We need the pressure tube of a double-acting air cylinder, 20,000 a year. A piston with 20 mm polyurethane cup seals runs inside it for 125.5 mm, at up to 1 m/s, on grease put in once.

Measure from either end face; the two cap shoulders that the ends meet are 161 mm apart. Each cap enters 7 mm with a 19.97 mm spigot. The spigot has a round-bottomed groove of 2 mm radius, centred 2.6 mm from the end and 18.6 mm across at its bottom, to hold the tube. An O-ring sits at 5.4 mm. Free seal lips measure up to 20.5 mm and must enter undamaged.

Working pressure is 10 bar, proof 15 bar, and a stop can pull a cap with 1500 N. Customers clamp magnetic switches around the outside, which must stay within the caps' 27 mm. Expect -20 to +80 °C and damp air.

Switches must see a magnet through the wall, and the bore must neither rust nor wear the seals. Austenitic 304, bought as precision-drawn tube with a finished 20 mm bore, does both. Only the ends need turning.

The outside is 21.3 mm, a 0.65 mm wall. At 15 bar the hoop stress is 1.5 × 20 / (2 × 0.65) = 23 MPa. The wall is also thin enough to roll into the caps' grooves, which needs no thread or screws and lets the caps be turned into line first.

Each bead follows the 2 mm groove radius and reaches 0.7 mm below the bore. It bears on about 41 mm² of the cap, so 1500 N gives 37 MPa; pull-out is still to be tested.

Both mouths open to 20.5 mm over 0.7 mm, a slope of about 20°, which leads the seal lips down to the bore. The mouth is no wider than the largest free lip, which could catch on the end face, so the piston goes in through a funnel that folds the leading lip to less than 20.5 mm.

CAD program (build123d, mm):

```python
"""Barrel."""

from build123d import *

BORE = 20
STROKE = 125
BARREL_D = 21.3  # precision-drawn cylinder tube, bought with its bore finished: 20 H9, Ra 0.4
BARREL_L = STROKE + 36
BARREL_LEAD = (0.25, 0.7)  # 20 degree lead-in for the seals: across, along
ROLL_AT = 2.6  # middle of the rolled groove, from the cap
ROLL_R = 2  # radius of its bead
ROLL_DEPTH = 0.7
rolled = True

across, along = BARREL_LEAD
bead = BORE / 2 - ROLL_DEPTH + ROLL_R
with BuildPart() as barrel:
    with BuildSketch(Plane.XZ):
        Polygon((BORE / 2 + across, 0), (BARREL_D / 2, 0), (BARREL_D / 2, BARREL_L), (BORE / 2 + across, BARREL_L), (BORE / 2, BARREL_L - along), (BORE / 2, along), align=None)
        if rolled:
            with Locations((bead, ROLL_AT), (bead, BARREL_L - ROLL_AT)):
                Circle(ROLL_R)
                Circle(ROLL_R - (BARREL_D - BORE) / 2, mode=Mode.SUBTRACT)
            Rectangle(BARREL_D, 2 * BARREL_L, mode=Mode.INTERSECT)
    revolve(axis=Axis.Z)

result = barrel.part
```
